- Holds a battery and two power sockets inside an aircraft's right wing, reached through a hatch in the underside.
- Datum: x from the centre plane, y forward from the fins' rear edge, z from the floor.
- Pack: 135 x 45 x 34, 435 g, centred at x 104, y 248, turned 14.3 degrees with the leading edge; z 46.5 to 80.5. A 20 mm strap holds it.
- XT60 panel sockets (flange 31 x 9 x 2, screws 25 apart), mouths down at z 54: battery at x 68, y 212; arming plug at x 109, y 202.
- Hatch: x 30 to 184, flush, held by 8 x 3 magnets that meet at z 50, at x 35, y 286 and x 174, y 214.
- Neighbours to hold it: 0.9 mm lower skin, root rib face at x 26.5, 12 mm spar tube at y 172, z 61.
- The pack pushes up with 85 N when the parachute opens, and aft with 20 N at launch.
- 200 a year.

The largest load pushes the pack upward, so the tray is a tub open below and the pack is strapped against its ceiling. Sintered PA12 suits the 1 mm walls, which follow a tapering wing and carry sockets at an angle to it.

The pack's room is 139 x 47 mm, enough to insert it by hand. Behind it a lower well gives fingers access to the battery plug; the arming plug's grip reaches out through the hatch. Each socket screws to a seat 34 mm long and 7 mm high, with a window through which it comes down on its leads.

Three neighbours share the load. A flange round the opening is bonded to the lower skin, two 4 mm wide eyes hang on the spar, and a post bears on the root rib. The flange's inner edge also carries the hatch, so that it lies flush.

Magnet pockets stand at two opposite corners. Slots beside the pack pass the strap, and two windows in the ceiling save mass.

The model, in CadQuery:

```python
"""Right battery tray."""

import math
import cadquery as cq

SPAN, BODY_W, FIN_T = 810, 50, 2.5
ROOT_X, TIP_X = BODY_W / 2, SPAN / 2 - FIN_T
CHORD_Z = 61  # height of the leading edge, where the two skins meet
STATIONS = (0, 0.03, 0.12, 0.3, 0.55, 0.85, 1)  # shares of the chord; the heights below are taken from CHORD_Z
ROOT = dict(nose=311, tail=4, top=(0, 16, 31, 39, 27.5, 3.5, -9.5), bottom=(0, -14, -25, -32, -32, -23, -12))
TIP = dict(nose=215, tail=-1, top=(0, 14, 26.5, 32, 26, 6.5, -2), bottom=(0, -6.5, -11, -13, -13, -11.5, -4.5))
SWEEP = math.atan2(ROOT["nose"] - TIP["nose"], TIP_X - ROOT_X)
CORE_IN, RIB_IN = 1.1, 1.5  # how far what is bonded to the skins, and other rigid pieces, lie under the outer surface
PLAY = 0.5  # of a socket in its seat, both sides together
MAIN_SPAR = dict(y=172, z=61, d=12)
SPAR_PLAY = 0.2
ROOT_RIB_T = 1.5
SLEEVE_WALL = 1.5
BAY = cq.Plane(origin=(104, 248, CHORD_Z), xDir=(math.cos(SWEEP), -math.sin(SWEEP), 0), normal=(0, 0, 1))  # as far forward as the wing is thick enough, for balance
PACK = dict(w=45, h=34, z=-14.5)  # standard 4S 5.2 Ah pack
BAY_L, BAY_W, BAY_REAR, BAY_WALL, BAY_LEDGE, BAY_R = 139, 47, -64, 1, 3, 2  # the plug's well lies behind the pack
BAY_LIMITS = (32, 186)  # least x and y of the well, which keep it off root rib and main spar
BAY_TOP = PACK["z"] + PACK["h"]
DECK_Z = -5
SPAR_EYES, SPAR_EYE_W, ROOT_POST = (110, 153), 4, ((253, 257), (46, 72))  # where a tray hangs on the main spar, and bears on the root rib
HATCH_X, HATCH_LAP, HATCH_R = (30, 184), 2.5, 5
MAGNETS, MAGNET_D, MAGNET_T, MAGNET_Z = ((-76, 20), (76, -16)), 8, 3, -11
STRAP_W = 20
XT60 = dict(l=16, w=8, flange=(31, 9, 2), screws=25)  # standard XT60 plug and panel socket
BATTERY_AT, ARMING_AT, SEAT = (-26, -43.5), (16, -43.5), (34, 7)  # the sockets look down at the hatch, with 16 mm for a finger before and behind the battery plug, while the arming plug is pulled from outside; length and height of their seats
BOND = 0.1  # gap for the bond between post and root rib
SMALL_PILOT = 1.7
FAR = 100


def between(key, x):
    """A size of the wing section at x."""
    share = (x - ROOT_X) / (TIP_X - ROOT_X)
    mix = lambda a, b: a + (b - a) * share
    return [*map(mix, ROOT[key], TIP[key])] if key in ("top", "bottom") else mix(ROOT[key], TIP[key])


def surface(x, side, wall):
    """The top or bottom line of the section at x, from the nose aft, lying wall under the outside."""
    nose, chord = between("nose", x), between("nose", x) - between("tail", x)
    points = [cq.Vector(x, nose - s * chord, CHORD_Z + h) for s, h in zip(STATIONS, between(side, x))]
    steps = [math.sqrt(s) for s in STATIONS]
    ends = [
        cq.Vector(0, 0, (points[1].z - CHORD_Z) / steps[1]),
        cq.Vector(0, -2 * chord, (points[-1].z - points[-2].z) / (1 - steps[-2])),
    ]
    line = cq.Edge.makeSpline(points, ends, parameters=steps, scale=False)
    steps, inward = [0.99 * k / 24 for k in range(25)], wall if side == "top" else -wall
    spots = [(line.positionAt(u, mode="parameter"), line.tangentAt(u, mode="parameter")) for u in steps]
    points = [p + cq.Vector(0, -way.z, way.y).normalized() * inward for p, way in spots]
    return cq.Edge.makeSpline(points, ends, parameters=steps, scale=False)


def aerofoil(x, wall):
    """The outline of the section at x, with top and bottom joined into one curve round the nose."""
    top, bottom = surface(x, "top", wall), surface(x, "bottom", wall)
    outline = cq.Wire.assembleEdges([top, cq.Edge.makeLine(top.endPoint(), bottom.endPoint()), bottom])
    return cq.Face.makeFromWires(outline).clean().outerWire()


def wing(wall):
    """What lies wall deep inside the right half wing with its elevon, running a little past both ends."""
    sections = [aerofoil(x, wall) for x in (ROOT_X - 6 - wall, TIP_X + 6 + wall)]
    return cq.Workplane(obj=cq.Solid.makeLoft(sections, True))


def block(xs, ys, zs, plane="XY", radius=0):
    """A block between these limits on plane, with round upright edges."""
    part = (
        cq.Workplane(plane)
        .workplane(offset=zs[0])
        .moveTo(sum(xs) / 2, sum(ys) / 2)
        .rect(xs[1] - xs[0], ys[1] - ys[0])
        .extrude(zs[1] - zs[0])
    )
    return part.edges("|Z").fillet(radius) if radius else part


def about(size, middle=0):
    return middle - size / 2, middle + size / 2


def bay_room(xs, front, grow, radius, zs):
    """The room of a battery bay: its ends lie along the body, its sides along the leading edge, and the main spar cuts off a corner."""
    rear = BAY_LIMITS[1] - grow
    return (
        block(about(2 * BAY_L), (BAY_REAR - grow, front + grow), zs, BAY)
        .intersect(block(xs, (rear, rear + 2 * BAY_L), (-FAR, FAR)))
        .edges("|Z")
        .fillet(radius)
    )


def hatch_room(grow=0.0):
    xs = (HATCH_X[0] - grow, HATCH_X[1] + grow)
    return bay_room(xs, BAY_W / 2, HATCH_LAP + grow, HATCH_R + grow, (-CHORD_Z, 0))


def pack_room(grow, zs):
    return block(about(BAY_L + 2 * grow), about(BAY_W + 2 * grow), zs, BAY, BAY_R + grow)


def plug_well(grow, zs):
    """Behind the pack, and a little way under it."""
    xs = (BAY_LIMITS[0] - grow, SPAR_EYES[1] + SPAR_EYE_W + grow)
    return bay_room(xs, -BAY_W / 2 + 2 * BAY_R, grow, BAY_R + grow, zs)


def bay_flange():
    """The room of the battery tray's flange, along the lower skin."""
    return hatch_room(BAY_LEDGE).cut(wing(CORE_IN + BAY_WALL).translate((0, -BAY_WALL, 0)))  # thicker toward the nose


def pins(points, d, z, height):
    """Round pins on the bay's plane, from z up, or down if height is negative."""
    return cq.Workplane(BAY).workplane(offset=z).pushPoints(points).circle(d / 2).extrude(height)


def spar_eye(x):
    spar = (MAIN_SPAR["y"], MAIN_SPAR["z"])
    wall, deck = BAY_LIMITS[1] - BAY_WALL / 2, CHORD_Z + DECK_Z + BAY_WALL / 2
    web = [(spar[0], deck - 3), (wall, deck - 15), (wall, deck), (spar[0] + 5, spar[1] + 5)]
    ring = (
        cq.Workplane("YZ", origin=(x, 0, 0))
        .moveTo(*spar)
        .circle(MAIN_SPAR["d"] / 2 + SLEEVE_WALL + 0.5)
        .extrude(SPAR_EYE_W / 2, both=True)
    )
    arm = cq.Workplane("YZ", origin=(x, 0, 0)).polyline(web).close().extrude(SPAR_EYE_W / 2, both=True)
    hole = (
        cq.Workplane("YZ", origin=(x, 0, 0))
        .moveTo(*spar)
        .circle((MAIN_SPAR["d"] + SPAR_PLAY) / 2)
        .extrude(SPAR_EYE_W, both=True)
    )
    return ring.union(arm).cut(hole)


def battery_tray(seats):
    """Open below, and bonded to lower skin, root rib and main spar. The pack is strapped to its ceiling.
    Behind it is the well, where each socket comes down on its leads through a window."""
    (length, high), wide = SEAT, XT60["flange"][1]
    tray = (
        bay_flange()
        .union(pack_room(BAY_WALL, (-40, BAY_TOP + BAY_WALL)))
        .union(plug_well(BAY_WALL, (-40, DECK_Z + BAY_WALL)))
        .union(pins(MAGNETS, MAGNET_D + 4.8, MAGNET_Z + MAGNET_T + 1.2, -30))
        .union(block((ROOT_X + ROOT_RIB_T + BOND, BAY_LIMITS[0] + 5), *ROOT_POST))
    )
    for x in SPAR_EYES:
        tray = tray.union(spar_eye(x))
    for x, y in seats:
        tray = tray.union(block(about(length, x), about(wide + 3, y - 1.5), (DECK_Z, DECK_Z + high), BAY))
        for rib in about(length, x):
            tray = tray.union(block(about(1.6, rib), (y - 14, -BAY_W / 2), (DECK_Z, DECK_Z + high), BAY))
    tray = tray.intersect(wing(CORE_IN))

    # a rebate along the front, where the formed skin is thicker
    rebate = block(about(2 * BAY_L), (BAY_W / 3, FAR), (-45, 0), BAY).cut(hatch_room()).cut(wing(RIB_IN))
    tray = (
        tray.cut(rebate)
        .cut(pack_room(0, (-45, BAY_TOP)))
        .cut(plug_well(0, (-45, DECK_Z)))
        .cut(pins(MAGNETS, MAGNET_D + 2.8, MAGNET_Z, -30))
        .cut(pins(MAGNETS, MAGNET_D + 0.2, MAGNET_Z, MAGNET_T))
    )
    for x, y in seats:
        zs = (DECK_Z - 1, DECK_Z + high + 1)
        tray = (
            tray.cut(block(about(length - 2, x), (y + wide / 2, -BAY_W / 2 - BAY_WALL - 1), zs, BAY))
            .cut(block(about(XT60["l"] + PLAY, x), (y - (XT60["w"] + PLAY) / 2, y + wide), zs, BAY))
            .cut(pins([(u, y) for u in about(XT60["screws"], x)], SMALL_PILOT, DECK_Z, high + 1))
        )
    for y in about(PACK["w"] + 1):  # the strap's ways
        tray = tray.cut(block(about(STRAP_W + 2), about(4, y), (BAY_TOP - 4, FAR), BAY))
    for x in about(BAY_L / 2 + 10):
        tray = tray.cut(block(about(38, x), about(BAY_W - 14), (0, FAR), BAY, 5))
    return tray


result = battery_tray((BATTERY_AT, ARMING_AT))
```
